Two of these hold the tail boom of a small helicopter in its frame. Measure everything from the boom's axis.

- Boom: 60 mm tube with a 1.5 mm wall. It must slide lengthwise to tension a belt, then be gripped firmly.
- Frame: two side plates with inner faces 85 mm left and right. Each has M5 screws 10 mm above and below the axis.
- A flat tie plate lies 38 mm below, with M5 screws 76 mm left and right. It links both supports.
- Two M5 jack screws push forward on the rear face of one support, 37 mm left and right of the axis, level with it.
- Load: 250 N sideways at the tail, 1.61 m behind the rear support. With 140 mm between supports, that is 3.1 kN sideways on the rear one.
- Outdoors, vibration.
- 60 a year.

The tube has to slide and then hold, so the support is a split ring in one piece with its frame. The bore is 60.02 mm. A 3.2 mm slot runs up between two ears, and one M5 screw across them closes the ring.

It is milled from 14 mm 6061 plate. One profile gives the bore, the ears and the 170 mm width between the side plates, where M5 threads 15 mm deep take the screws.

The 3.1 kN would bend thin side plates if it reached them squarely. It goes down into the tie plate instead, through two M5 screws: 1.56 kN each. The front support pushes the plate the other way, so the same screws also keep it from turning, with 1.4 kN each lengthwise. Together that is 2.1 kN a screw, about 148 MPa. Their threads are 12 mm deep in solid columns.

Between those columns and the bore, windows of 22 × 42 mm take out metal. The jack screws get seats 5.2 mm wide and 4 mm deep, so their points can't wander. Both clamps have the seats, which leaves one part to make.

The model, in build123d:

```python
"""Tube clamp."""

from build123d import *

FRAME_HALF = 85
JACK_Y = 37
JACK_SEAT = 4
TAIL_TUBE = 60
BOOM_DECK = (38, 152)  # how far under the tube's axis, and between its screws
DOWN = (Align.CENTER, Align.CENTER, Align.MAX)
CUT = Mode.SUBTRACT
COARSE = {3: 0.5, 4: 0.7, 5: 0.8, 6: 1, 8: 1.25, 10: 1.5, 12: 1.75}
CLEAR = {3: 3.4, 4: 4.5, 5: 5.5, 6: 6.6, 8: 9}


def facing(point, way):
    """A place whose Z axis points that way."""
    return Plane(point, z_dir=way).location


def outline(points):
    """A sketch through points (x, y), or (x, y, radius) where the corner is round."""
    if sum(a[0] * b[1] - a[1] * b[0] for a, b in zip(points, points[1:] + points[:1])) < 0:
        points = points[::-1]
    with BuildSketch(mode=Mode.PRIVATE) as sketch:
        Polygon(*[p[:2] for p in points], align=None)
        for p in points:
            if len(p) > 2:
                fillet(sketch.vertices().sort_by_distance((*p[:2], 0))[0], p[2])
    return sketch.sketch


def holes(places, diameter, depth):
    """Holes down the Z axis of each place, in the open part."""
    with Locations(*places):
        Cylinder(diameter / 2, depth, align=DOWN, mode=CUT)


def tapped(places, size, depth):
    """Blind tapped holes, drilled two pitches deeper than the thread."""
    holes(places, size, depth)
    holes(places, round(size - COARSE[size] + 0.001, 1), depth + 2 * COARSE[size])


with BuildPart() as clamp:
    half = [(FRAME_HALF, -BOOM_DECK[0], 2), (FRAME_HALF, 17), (44, 17, 12), (24, 34, 12), (10, 34, 3.2), (10, 50, 2)]
    with BuildSketch(Plane.YZ.offset(-7)):
        add(outline(half + [(-p[0], *p[1:]) for p in half[::-1]]))
        Circle(TAIL_TUBE / 2 + 0.01, mode=CUT)
        with Locations((0, 40)):
            Rectangle(3.2, 24, mode=CUT)
        with Locations((-55, -11), (55, -11)):
            RectangleRounded(22, 42, 9, mode=CUT)
    extrude(amount=14)
    holes([facing((7, side * JACK_Y, 0), (1, 0, 0)) for side in (-1, 1)], 5.2, JACK_SEAT)
    tapped([facing((0, side * BOOM_DECK[1] / 2, -BOOM_DECK[0]), (0, 0, -1)) for side in (-1, 1)], 5, 12)
    tapped([facing((0, side * FRAME_HALF, z), (0, side, 0)) for side in (-1, 1) for z in (-10, 10)], 5, 15)
    holes([facing((0, -10, 42.5), (0, -1, 0))], CLEAR[5], 10)
    holes([facing((0, 10, 42.5), (0, 1, 0))], 5, 10)

result = clamp.part
```
